- In a spin coater, a fixed drip bowl surrounds the spindle. This ring lines the bowl's centre hole, so that a plug on the spindle housing can seal it. Solvent stays above, electrics below.
- Depths are from the deck's top, in mm; everything is concentric with the spindle.
- Bowl: 1 mm 304 sheet with a 90 hole. The floor round it is flat to about 104 across, its upper face 70 deep. The joint must be liquid-tight.
- Plug: 85.7 across, from 59.4 to 68.4 deep. Its O-ring, cord 3 on an 81 groove floor, is centred 64.7 deep and needs about 17% squeeze. The plug enters from above, and its ring also centres the loose cabinet.
- The plug's rim, 92 across, has its underside 59.4 deep and must not touch.
- With the plug off, the spindle housing, 72 across its flange, must lift out through the ring.
- If the drain blocks, liquid rises from the bowl's lowest line, 89.9 deep.
- Liquids: photoresist, PGMEA, isopropanol. 100 pieces yearly.

An O-ring needs a round, smooth bore, which the edge of a 1 mm sheet cannot give. So the ring is turned from 304, which welds to the bowl and bears the solvents.

The bore is 86 mm. Over the 81 mm groove floor that leaves 2.5 mm for a 3 mm cord, a squeeze of 17%. The mouth opens to 87.4 mm over a length of 1.4 mm. The O-ring stands about 87 mm across before it enters, so it slides in without being cut.

Outside, 89.8 mm drops into the 90 mm hole, and a 92 mm shoulder rests on the floor and sets the height for welding.

The top is 61 mm deep, 1.6 mm under the plug's rim, so the two do not touch. It stands 9 mm above the floor, and a blocked drain must fill the bowl by 28.9 mm before liquid reaches the seal. The bore runs down to 73 mm, past the whole plug.

The model, in CadQuery:

```python
"""Well neck: the ring in the centre hole of the drip bowl (the well). Its bore takes the plug's O-ring, which shuts the solvent space off from the electrics.
The deck's top is z = 0 and z points up, so depths are negative."""

import cadquery as cq

EDGE = 0.3
WELL_NECK_D, WELL_NECK_BORE, WELL_NECK_DEPTH, WELL_NECK_H, WELL_HOLE = 92, 86, 61, 12, 90  # the spindle housing lifts out through the bore
WELL_CROWN_DEPTH = 70

WELL_NECK_SOLE = -WELL_NECK_DEPTH - WELL_NECK_H
WELL_NECK_OUTSIDE = [
    (WELL_HOLE / 2 - 0.1 - EDGE, WELL_NECK_SOLE),
    (WELL_HOLE / 2 - 0.1, WELL_NECK_SOLE + EDGE),
    (WELL_HOLE / 2 - 0.1, -WELL_CROWN_DEPTH),
    (WELL_NECK_D / 2, -WELL_CROWN_DEPTH),
    (WELL_NECK_D / 2, -WELL_NECK_DEPTH),
]
WELL_NECK_INSIDE = [
    (WELL_NECK_BORE / 2, WELL_NECK_SOLE),
    (WELL_NECK_BORE / 2, -WELL_NECK_DEPTH - 0.7 * 2),
    (WELL_NECK_BORE / 2 + 0.7, -WELL_NECK_DEPTH),
]

neck = (
    cq.Workplane("XZ")
    .polyline(WELL_NECK_OUTSIDE + WELL_NECK_INSIDE[::-1])
    .close()
    .revolve(360, (0, 0), (0, 1))
)

result = neck
```
